The casters of our mobile robot are too short to reach its floor plate. I need the piece that goes between.

Datum is the centre of the caster's hole pattern, on the caster's top face, 125 mm above the floor. The caster has a plate of 84 x 104 mm, 4 mm thick, with four 9 mm holes for M8 at 60 x 80 mm. The underside of the robot's floor plate lies 12 mm above the datum. That plate is 6 mm mild steel and has 9 mm holes in the same pattern. Casters are changed from below, and nobody can get a spanner in above the plate.

If the loaded robot rocks onto two casters, each carries 1.5 kN. The wheel trails, so this load acts 35 mm off centre, in any direction. Coolant gets everywhere. Quantity: 400 a year.

Since nobody can hold a nut from above, the pad itself must carry the threads. It fills the 12 mm gap in one piece of S235, laser-cut, tapped M8 and welded under the floor plate. The thread is then 12 mm long, one and a half diameters. The 6 mm floor plate alone would offer half of that. The 9 mm holes above let a long screw run through.

The load's offset gives 1.5 kN x 35 mm = 53 N m. Over the 60 mm pitch and two screws that is about 440 N a screw, which is little for M8.

The outline repeats the caster's plate, 84 x 104 mm with 10 mm corners, so the caster is backed out to its edges. A 52 mm hole in the middle takes out 0.2 kg and leaves 20 mm of steel to each thread. Powder coat protects it together with the frame, with the threads masked.

The part in build123d (millimetres):

```python
"""Caster pad."""

from functools import cache
from build123d import *

LEDGE_Z = 145
SKIRT_SHEET = 2
PLATE_T = 6
PLATE_Z = LEDGE_Z - SKIRT_SHEET  # top of the base plate
BELLY_Z = PLATE_Z - PLATE_T
CASTER_H = 125
CASTER_HOLES = (60, 80)
CASTER_PAD_T = BELLY_Z - CASTER_H


def half_section(*corners):
    """What is revolved about Z: corners (radius, z), or (radius, z, chamfer)."""
    points = []
    for before, (r, z, *size), after in zip(corners[-1:] + corners, corners, corners[1:] + corners[:1]):
        here = Vector(r, z)
        points += [here + (Vector(*to[:2]) - here).normalized() * size[0] for to in (before, after)] if size else [here]
    return Plane.XZ * Face(Wire.make_polygon(points))


def corners_of(width, length, z=0):
    return [Pos(a * width / 2, b * length / 2, z) for a in (-1, 1) for b in (-1, 1)]


def hole_shape(*steps):
    return Solid.revolve(half_section((0, 0), *steps, (0, steps[-1][1])) if steps[-1][0] else half_section((0, 0), *steps), 360, Axis.Z)


def plain(d, depth):
    return hole_shape((d / 2, 0), (d / 2, -depth))


def drill(spots, shape):
    with Locations(*spots):
        add(shape, mode=Mode.SUBTRACT)


@cache
def make_caster_pad():
    with BuildPart() as pad:
        with BuildSketch():
            RectangleRounded(CASTER_HOLES[0] + 24, CASTER_HOLES[1] + 24, 10)
            Circle(26, mode=Mode.SUBTRACT)
        extrude(amount=CASTER_PAD_T)
        drill(corners_of(*CASTER_HOLES, CASTER_PAD_T), plain(8, CASTER_PAD_T))
    return pad.part


result = make_caster_pad()
```
